Between a robot's tool face and the 20 mm plate of its gripper, this piece keeps a gap in which an 18 mm hose bundle coils loosely round it, down to 59 mm below the tool face. The tool face follows ISO 9409-1-160-11-M12 (200 mm across, M12 threads and a 12 mm dowel on a 160 mm circle, a 100 mm recess with 6 mm free above the screw heads in it), its screws are driven from the gripper's side, and a hose clamp on the plate stands 40 mm high and reaches in to 68 mm from the axis. Gripper and cartons weigh 130 kg with their centre about 0.4 m below the tool face and may be tilted level; turning torque peaks at 1,400 N m, and 400 robots a year each need one.

Its weight comes off the payload, so I turn it from 6061-T6 bar. It is 70 mm high, which leaves room for the coil and the plate's clamp.

The top flange is 200 mm across and 18 mm thick, with a 5 mm spigot for the recess and six of the M12 positions. The neck has to pass inside the screw heads, which reach in to 71 mm radius, and inside the clamp at 68 mm. At 130 mm diameter it clears both. Tilted level, the load gives 510 N m and only 2.5 MPa in the neck, so a 60 mm bore can take out weight.

At the bottom, six M12 threads 24 mm deep, twice their diameter, suit aluminium. Two 10 mm dowels share the turning torque.

The part in build123d (millimetres):

```python
"""Gripper adapter."""

import math
from collections import namedtuple
from build123d import *

X, Y, Z = Vector(1, 0, 0), Vector(0, 1, 0), Vector(0, 0, 1)
ORIGIN = Vector(0, 0, 0)
STOCK = 4  # for castings only; this piece is turned from bar and has none
PLAY = 0.05  # off the shaft in a running or locating fit
PITCH = {3: 0.5, 4: 0.7, 5: 0.8, 6: 1, 8: 1.25, 10: 1.5, 12: 1.75, 16: 2, 20: 2.5, 24: 3}
CLEAR = {3: 3.4, 4: 4.5, 5: 5.5, 6: 6.6, 8: 9, 10: 11, 12: 13.5, 16: 17.5, 24: 28}
DRILL_POINT = 0.3  # of the diameter, at 118 degrees
Bore = namedtuple("Bore", "at out d depth pitch through reamed", defaults=(0, False, False))
Seat = namedtuple("Seat", "at out d depth core lead above", defaults=(0, 0, 0, STOCK + 1))  # core: the diameter that is open already
Land = namedtuple("Land", "outline out core above", defaults=(None, STOCK + 1))
Groove = namedtuple("Groove", "at out bore d depth")  # a ring between two diameters


def plane(at, out, turn=0):
    return Plane(at, x_dir=(Y if abs(out.X) > 0.9 else X - out * out.X).rotate(Axis(ORIGIN, out), turn), z_dir=out)


def stand(at, out, turn=0):
    """The place of a piece whose own z points along out."""
    return plane(at, out, turn).location


def polar(radius, angle):
    return radius * math.cos(math.radians(angle)), radius * math.sin(math.radians(angle))


def spots(at, points):
    return [at.from_local_coords(tuple(p)[:2]) for p in points]


def ring(at, out, pcd, count, first=0):
    return spots(plane(at, out), [polar(pcd / 2, first + 360 * k / count) for k in range(count)])


def shifted(points, by):
    return [Vector(p) + by for p in points]


def tapped(at, out, d, depth, through=False):
    return Bore(at, out, d, depth, PITCH[d], through)


def clear(at, out, d, depth):
    return Bore(at, out, CLEAR[d], depth, through=True)


def drill_d(bore):
    under = bore.pitch or 0.2 * bore.reamed
    return bore.d if not under else round(bore.d - under + 0.01, 1) if bore.d < 14 else math.floor(2 * (bore.d - under)) / 2


def broken(profile):
    """A turned profile of (r, z) with the chamfers that its corners ask for as a third number."""
    points = []
    for before, corner, after in zip(profile[-1:] + profile, profile, profile[1:] + profile[:1]):
        here = Vector(corner[:2])
        cut = [here + (Vector(p[:2]) - here).normalized() * corner[2] for p in (before, after)] if len(corner) > 2 else [here]
        points += [(p.X, p.Y) for p in cut]
    return points


def half_section(profile, at=Plane.XY):
    return Face(Wire.make_polygon([at.from_local_coords((r, 0, z)) for r, z in broken(profile)]))


def turn(profile, at=Plane.XY, mode=Mode.ADD):
    revolve(half_section(profile, at), Axis(at.origin, at.z_dir), mode=mode)


def sleeve(bore, d, z0, z1):
    return [(bore / 2, z0), (d / 2, z0), (d / 2, z1), (bore / 2, z1)]


def machine(features):
    """Cuts lands, seats, grooves and holes out of the part that is being built."""
    tools = []
    for f in features:
        if isinstance(f, Land):
            tools.append(Solid.extrude(f.outline, f.out * f.above))
            continue
        r = f.d / 2
        if isinstance(f, Seat):
            mouth = [(r, -f.lead), (r + f.lead, 0), (r + f.lead, f.above)] if f.lead else [(r, f.above)]
            profile = [(0, -f.depth), (r, -f.depth), *mouth, (0, f.above)]
        elif isinstance(f, Groove):
            profile = sleeve(f.bore, f.d, -f.depth, 1)
        elif (f.pitch or f.reamed) and not f.through:
            core, floor = drill_d(f) / 2, -f.depth - 3 * f.pitch
            profile = [(0, floor - 2 * core * DRILL_POINT), *[(core, floor)] * bool(f.pitch), (core, -f.depth), (r, -f.depth), (r, 1), (0, 1)]
        else:
            profile = sleeve(0, f.d, -f.depth - f.through, 1)
        tool = Solid.revolve(half_section(profile), 360, Axis.Z)
        tools += [stand(p, f.out) * tool for p in f.at]
    if tools:
        add(tools, mode=Mode.SUBTRACT)


TOOL_D = 200
TOOL_PCD = 160
TOOL_PILOT = 100
TOOL_T = 18
TOOL_DOWEL = 12
ADAPTER_H, ADAPTER_D, ADAPTER_PCD, ADAPTER_BORE = 70, 130, 100, 60
GRIP_DOWELS = ring(ORIGIN, Z, ADAPTER_PCD, 3, 90)[:2]  # between adapter and plate
ADAPTER = [(ADAPTER_BORE / 2, -ADAPTER_H, 1), (ADAPTER_D / 2, -ADAPTER_H, 1), (ADAPTER_D / 2, -TOOL_T), (TOOL_D / 2, -TOOL_T, 1), (TOOL_D / 2, 0, 1),
           ((TOOL_PILOT - PLAY) / 2, 0), ((TOOL_PILOT - PLAY) / 2, 5, 1), (ADAPTER_BORE / 2, 5, 1)]
ADAPTER_CUTS = [clear(ring(ORIGIN, Z, TOOL_PCD, 6, 30), Z, 12, TOOL_T), Bore(ring(ORIGIN, Z, TOOL_PCD, 1), Z, TOOL_DOWEL + 0.1, TOOL_T, through=True, reamed=True), tapped(ring(Z * -ADAPTER_H, Z, ADAPTER_PCD, 6), -Z, 12, 24),
                Bore(shifted(GRIP_DOWELS, Z * -ADAPTER_H), -Z, 10, 14, reamed=True)]
profile = ADAPTER
cuts = ADAPTER_CUTS

with BuildPart() as piece:
    turn(profile)
    machine(cuts)

result = piece.part
```
